This rotor carries four swinging buckets at 4,500 rpm in a chamber of 450 mm bore, and lifts off to be autoclaved at 121 °C. Heights count from the large end of the motor shaft's cone, which narrows from 36 to 22.3 mm over 38 mm: a 6 mm cross pin for the torque lies 11 mm up, a flanged M10 screw holds the rotor down from above, a 58 mm cap on two M3 screws, 42 mm apart on a diagonal, traps that screw's flange so that unscrewing jacks the rotor off, and the buckets' swing axes lie 41 mm up and 130 mm out, 90° apart. Each bucket is 166 mm wide along its axis, has a 32.4 mm groove in either side with the groove floors 135 mm apart, hangs with its corner flats 13 mm from the diagonals, comes within 8.7 mm of them in mid-swing, and pulls outward with 2 kg × 0.155 m × (471 rad/s)² = 69 kN; 3,000 rotors are needed a year.

Each groove puts 35 kN on its pivot, about 14 mm from the face that the pivot stands on. A separate pin would need a seat that never opens, so pivots and arms are one forging in 17-4PH, milled, hardened, and ground in the cone.

The pivots are 32 mm thick with an 8 mm root radius. Bending peaks inside that radius, 10 mm from the load: 35,000 × 10 / 3,900 = 90 MPa.

The arms lie on the diagonals, and each head holds one pivot of two neighbouring buckets. Their sideways pulls cancel, which leaves 2 × 35 × cos 45° = 49 kN of tension. Over the 13 × 52 mm arm that is 73 MPa, before the rotor's own mass. At 13 mm, the arm leaves about 6 mm beside each hanging bucket, but only 8.7 - 6.5 = 2.2 mm as the rim's corners swing past, so it can't grow much thicker.

The socket is 3 mm deeper than the shaft's cone, and the pin's slot 1 mm deeper than the pin needs, so the hub seats on the cone alone.

The part in CadQuery (millimetres):

```python
"""Rotor cross; z = 0 lies 172 mm below the large end of the shaft's cone."""

import cadquery as cq
from math import cos, radians, sin, sqrt, tan

M10 = 11
CONE_R, CONE_Z, CONE_L, CONE_TAPER, DRIVE_PIN_D = 18, 172, 38, 0.18, 6
ROTOR_SCREW_L, ROTOR_THREAD_L, DRIVE_PIN_TOP = 35, 12, 14  # a hub that stands on the pin holds its screw clear of the thread
PIVOT_R, PIVOT_Z, PIVOT_D, PIVOT_ROOT_R, PIVOT_TIP_R = 130, 213, 32, 8, 3  # 35 kN on each at top speed
ARM_W, ARM_ROOT_W, ARM_WAIST, ARM_H, ARM_L, FORK, HEAD_X = 13, 26, 80, 52, 177, 91, 156
ROTOR_TOP = PIVOT_Z + ARM_H / 2
HUB_R = 27
CAP_R = 29
CAP_SCREW_R = 21
ROTOR_SEAT_D = 21
HEAD_HOLE_D = 8
ROTOR_SEAT_Z = CONE_Z + CONE_L - ROTOR_THREAD_L + ROTOR_SCREW_L
HUB_SOCKET_L, DRIVE_SLOT_W, DRIVE_SLOT_L, FORGE_DRAFT = CONE_L + 3, DRIVE_PIN_D + 0.2, DRIVE_PIN_TOP + 1, 5
GROOVE_Y = 67.5
BUCKET_FLOAT = 0.3
SIDES = (-1, 1)


def outline(*corners):
    """A face through corners (u, v) or (u, v, radius)."""
    points = [c[:2] for c in corners]
    sketch = cq.Sketch().polygon([*points, points[0]])
    for u, v, radius in (c for c in corners if len(c) == 3):
        sketch = sketch.reset().vertices(cq.selectors.NearestToPointSelector((u, v, 0))).fillet(radius)
    return sketch.reset()


def turned(*corners):
    """A solid of revolution about z through corners (r, z) or (r, z, radius)."""
    return cq.Workplane("XZ").placeSketch(outline(*corners)).revolve(360, (0, 0, 0), (0, 1, 0))


def cross_plan():
    """Four tapered arms on the diagonals, each ending in a head whose two faces carry the pivots."""
    half = ARM_W / 2
    head = ((HEAD_X + FORK) / sqrt(2), (HEAD_X - FORK) / sqrt(2), 1)
    side = [(ARM_WAIST, half, 100), (FORK * sqrt(2) + half, half, 12), head, (ARM_L, HEAD_X * sqrt(2) - ARM_L, 4)]
    arm = [(ARM_ROOT_W / 2, -ARM_ROOT_W / 2, 50), *[(u, -v, r) for u, v, r in side], *side[::-1]]
    corners = []
    for k in range(4):
        c, s = cos(radians(45 + 90 * k)), sin(radians(45 + 90 * k))
        corners += [(u * c - v * s, u * s + v * c, r) for u, v, r in arm]
    return outline(*corners)


def rotor_hub(end):
    heights = end, ROTOR_TOP - ARM_H
    return turned(*[(0, z) for z in heights[::-1]], *[(HUB_R + (z - CONE_Z) * tan(radians(FORGE_DRAFT)), z) for z in heights])


top, r, length = CONE_Z + HUB_SOCKET_L, PIVOT_D / 2, FORK - GROOVE_Y - BUCKET_FLOAT
root = r + PIVOT_ROOT_R + 0.5
pivot = turned((0, -1), (root, -1), (root, 0), (r, 0, PIVOT_ROOT_R), (r, length, PIVOT_TIP_R), (0, length))

cross = cq.Workplane("XY", origin=(0, 0, PIVOT_Z)).placeSketch(cross_plan()).extrude(ARM_H / 2, both=True)
for s in SIDES:
    placed = pivot.rotate((0, 0, 0), (1, 0, 0), 90 * s).translate((PIVOT_R, s * FORK, PIVOT_Z))
    for k in range(4):
        cross = cross.union(placed.rotate((0, 0, 0), (0, 0, 1), 90 * k))

socket = turned((0, CONE_Z), (CONE_R, CONE_Z), (CONE_R - CONE_TAPER * (top - CONE_Z), top), (0, top))
drive_slot = cq.Workplane("XY", origin=(0, 0, CONE_Z)).box(
    2 * CAP_R, DRIVE_SLOT_W, DRIVE_SLOT_L, centered=(True, True, False)
)  # takes the shaft's drive pin

result = (
    cross.union(rotor_hub(CONE_Z))
    .cut(socket)
    .cut(drive_slot)
    .faces(">Z")
    .workplane(origin=(0, 0, ROTOR_TOP))
    .cboreHole(M10, ROTOR_SEAT_D, ROTOR_TOP - ROTOR_SEAT_Z)
    .polarArray(CAP_SCREW_R, 45, 360, 2)
    .hole(3, 9)
    .polarArray(ARM_L - 12, 45, 360, 4)
    .hole(HEAD_HOLE_D)
)
```
